Each folding side of a drone turns on two of these pins, and each pin also carries a spring detent. That makes 80,000 a year.

Positions run along the pin from the outer face of the hinge's knuckle, positive toward the middle of the body:

- Knuckle: 0 to 6 mm, bore 2.15 mm.
- Sliding cam: 6.5 to 10.5 mm, bore 2.15 mm.
- Spring: 10.5 to 19.3 mm. It pushes cam and knuckle outward with 32 N, and 41 N as the side folds.
- Behind the spring: a DIN 6799 clip, size 1.5, 0.4 mm thick.
- Plastic seats, 2.04 mm wide: −3.55 to −0.85 mm and 20.05 to 22.95 mm. They creep under lasting thrust, so they must carry none.
- As the side folds, the cam pushes sideways with about 40 N; with its grease gone, 70 N.

Used outdoors.

Bending decides the material. With 40 N at the cam and 20.9 mm between the seats, the moment is 40 × 11.6 × 9.3 / 20.9 = 206 N·mm. On a 2 mm pin that is 206 / 0.785 = 263 MPa, and about 460 MPa when the grease has gone. Soft stainless steel would stay bent, so the pin is of stainless 420, hardened and tempered.

The spring's thrust has to close within the pin. A collar 3.6 mm across and 0.6 mm thick holds the knuckle's outer face, and the clip's groove, 1.5 mm across, takes the other end. The collar fits the 0.85 mm before the outer seat without touching it, so the plastic carries no thrust.

At 80,000 a year the collar is cold-headed from wire instead of turned from thicker bar. Only the groove is turned. The pin is 25 mm long, with tapered ends that find bores and seats.

The model, in CadQuery:

```python
"""Hinge pin. Its axis is Z, which runs outward from the middle of the body; the names in _Y are places along it. The knuckle's outer face, where the brief counts from, is at Z = 73."""

import math
import cadquery as cq

KNUCKLE_Y = (67, 73)
PIN_D = 2
PIN_Y = (51, 76)
COLLAR = (3.6, 0.6)
CLIP = (1.5, 4, 0.4)  # DIN 6799 1.5: groove, outside, thick
CAM_L = 4
CAM_FLANK = 50
RIDGE_L, CAM_TWIST = 5, 9  # length of the ridge on the knuckle's inner face; degrees by which each of the cam's two grooves lies beyond the side's stop, so that the ridge stays on the groove's flank and presses the side home
HINGE_SPRING = dict(wire=0.8, outer=4.4, active_coils=6, free_length=11, fitted_length=8.8)


def rise(angle):
    return math.tan(math.radians(angle))


CAM_REST = round(RIDGE_L / 2 * math.sin(math.radians(CAM_TWIST)) * rise(CAM_FLANK), 2)  # how far the ridge holds the cam off, on either stop
CAM_Y = KNUCKLE_Y[0] - CAM_REST
CLIP_Y = CAM_Y - CAM_L - HINGE_SPRING["fitted_length"] - CLIP[2]
HINGE_PIN = [(0, PIN_Y[0]), (PIN_D / 2 - 0.2, PIN_Y[0]), (PIN_D / 2, PIN_Y[0] + 0.35), (PIN_D / 2, KNUCKLE_Y[1]), (COLLAR[0] / 2, KNUCKLE_Y[1]), (COLLAR[0] / 2, KNUCKLE_Y[1] + COLLAR[1]), (PIN_D / 2, KNUCKLE_Y[1] + COLLAR[1]), (PIN_D / 2, PIN_Y[1] - 0.35), (PIN_D / 2 - 0.2, PIN_Y[1]), (0, PIN_Y[1])]
GROOVE_Y = (CLIP_Y, CLIP_Y + CLIP[2] + 0.1)

# hardened, as the cam bends it between its seats; its collar and clip take the spring's thrust, so that the plastic seats don't creep
pin = cq.Workplane("XZ").polyline(HINGE_PIN).close().revolve(360, (0, 0, 0), (0, 1, 0))
groove = (
    cq.Workplane("XY", origin=(0, 0, GROOVE_Y[0]))
    .circle(PIN_D)
    .circle(CLIP[0] / 2)
    .extrude(GROOVE_Y[1] - GROOVE_Y[0])
)

result = pin.cut(groove)
```
